One hand holds an oil can by this piece while the thumb works a lever that pivots on it. Origin: centre of the cap's top face, x toward the hand, z up.

- Carrier plate: 17.5 mm wide, from z 0 to 2.5, ending at x 50, with 2.6 mm holes at x 26 and 43.5. The cap's skirt, 19.25 mm in radius, is below it.
- Lever: a channel 10.6 mm wide at its pivot and 13 mm behind it. It rocks about x 32.5, z 18.5 on 1.5 mm radius notches that open downward. Its crooked nose is threaded through from the hand's side and needs 7.8 mm of height.
- Loads at a 60 N thumb: 130 N down at the pivot. The fingers pull up with 60 N at about x 62.
- Gloved fingers need 30 mm of clear depth.
- The can is 38.1 mm in radius, with its shoulder at z −25 and the bench at z −108.5. The handle turns round it when the can is opened.
- Volume: 50,000 a year.

I make the grip and the lever's support from one strip, 17.5 × 2 mm, pierced and formed in a die and then bent to a closed loop. One end is riveted on top of the carrier, the other beneath it. Even if the upper end carried the fingers alone, its rivet hole would see 60 × 18.5 / 9.9 = 112 MPa. S355 takes that easily.

The upper end turns up into a lug with a window 11.2 × 7.8 mm. Its sill is at z 19.6, where both edges of the 2 mm strip touch the lever's 1.5 mm notches. The lever rocks there without a pin. The window's posts guide its sides with 0.3 mm of play, and its 13 mm part can't pass through. The lug's bend has a 3 mm inside radius, the least for this strip.

The loop's two long sides run nearly parallel and at least 33 mm apart. Shallow waves about 23 mm apart seat the fingers. The loop passes about 9 mm clear of the can's shoulder and ends 22 mm above the bench.

CAD program (FreeCAD, mm):

```python
"""Handle. Here z is measured from the bench, 108.5 mm below the cap's top face."""

from math import cos, sqrt, tan

import FreeCAD as App
import Part
from FreeCAD import Vector

cap_z = 108.5
strip_w, carrier_t, handle_t = 17.5, 2.5, 2
lug_x, lug_top, lug_corner = 32.5, 140.5, 5
window_w, window_h, window_corner = 11.2, 7.8, 0.3  # just high enough to pass the lever's crook
rivet_xs = (43.5, 26)
rivet_hole = 2.6
over_z, under_z = cap_z + carrier_t + handle_t / 2, cap_z - handle_t / 2
wave, wave_dx, wave_dz = [(82.5, 93.5, 6), (89.5, 83.5, 22)], 9, -21.5
waves = [(x + k * wave_dx, z + k * wave_dz, r) for k in range(3) for x, z, r in wave][:-1]
lug_bend = 2 * handle_t  # the least for S355 strip
handle_line = [  # x, z and bend radius at the middle of the strip
    (lug_x, lug_top, 0), (lug_x, over_z, lug_bend), (80, over_z, 13), *waves,
    (109.5, 38.5, 12), (82, 5.5, 19.5), (37.5, under_z, 6), (21, under_z, 0)]
notch_r = 1.5  # rocks on both edges of the window's sill
fulcrum = (lug_x, 0, 127)
sill_z = fulcrum[2] + sqrt(notch_r**2 - (handle_t / 2) ** 2)


def rounded(corners, offset):
    """A line through (x, z, radius) corners, offset to its left: its start, bends and end."""
    points = [Vector(x, -strip_w / 2, z) for x, z, _ in corners]
    ways = [(b - a).normalize() for a, b in zip(points, points[1:])]
    lefts = [Vector(-w.z, 0, w.x) for w in ways]
    bends = []
    for i in range(1, len(points) - 1):
        p, r = points[i], corners[i][2]
        u, v = ways[i - 1], ways[i]
        m, n = lefts[i - 1], lefts[i]
        half = u.getAngle(v) / 2
        setback = r * tan(half)
        bends.append((
            p - u * setback + m * offset,
            p + (v - u).normalize() * (r / cos(half) - r) + (m + n).normalize() * offset,
            p + v * setback + n * offset,
        ))
    start = points[0] + lefts[0] * offset
    end = points[-1] + lefts[-1] * offset
    return start, bends, end


left_start, left_bends, left_end = rounded(handle_line, handle_t / 2)
right_start, right_bends, right_end = rounded(handle_line, -handle_t / 2)

profile = []
last = left_start
for a, mid, b in left_bends:
    profile += [Part.LineSegment(last, a), Part.Arc(a, mid, b)]
    last = b
profile += [Part.LineSegment(last, left_end), Part.LineSegment(left_end, right_end)]
last = right_end
for a, mid, b in reversed(right_bends):
    profile += [Part.LineSegment(last, b), Part.Arc(b, mid, a)]
    last = a
profile += [Part.LineSegment(last, right_start), Part.LineSegment(right_start, left_start)]

wire = Part.Wire([curve.toShape() for curve in profile])
handle = Part.Face(wire).extrude(Vector(0, strip_w, 0))
lug_edges = [
    e for e in handle.Edges
    if e.BoundBox.ZMin > lug_top - 0.01 and e.BoundBox.YLength < 0.01
]
handle = handle.makeFillet(lug_corner, lug_edges)

window = Part.makeBox(
    2 * handle_t, window_w, window_h, Vector(lug_x - handle_t, -window_w / 2, sill_z)
)
window_edges = [
    e for e in window.Edges
    if e.BoundBox.YLength < 0.01 and e.BoundBox.ZLength < 0.01
]
handle = handle.cut(window.makeFillet(window_corner, window_edges))

for x, z in zip(rivet_xs, (over_z, under_z)):
    rivet = Part.makeCylinder(rivet_hole / 2, 2 * handle_t, Vector(x, 0, z - handle_t))
    handle = handle.cut(rivet)

result = handle
Part.show(result)
```
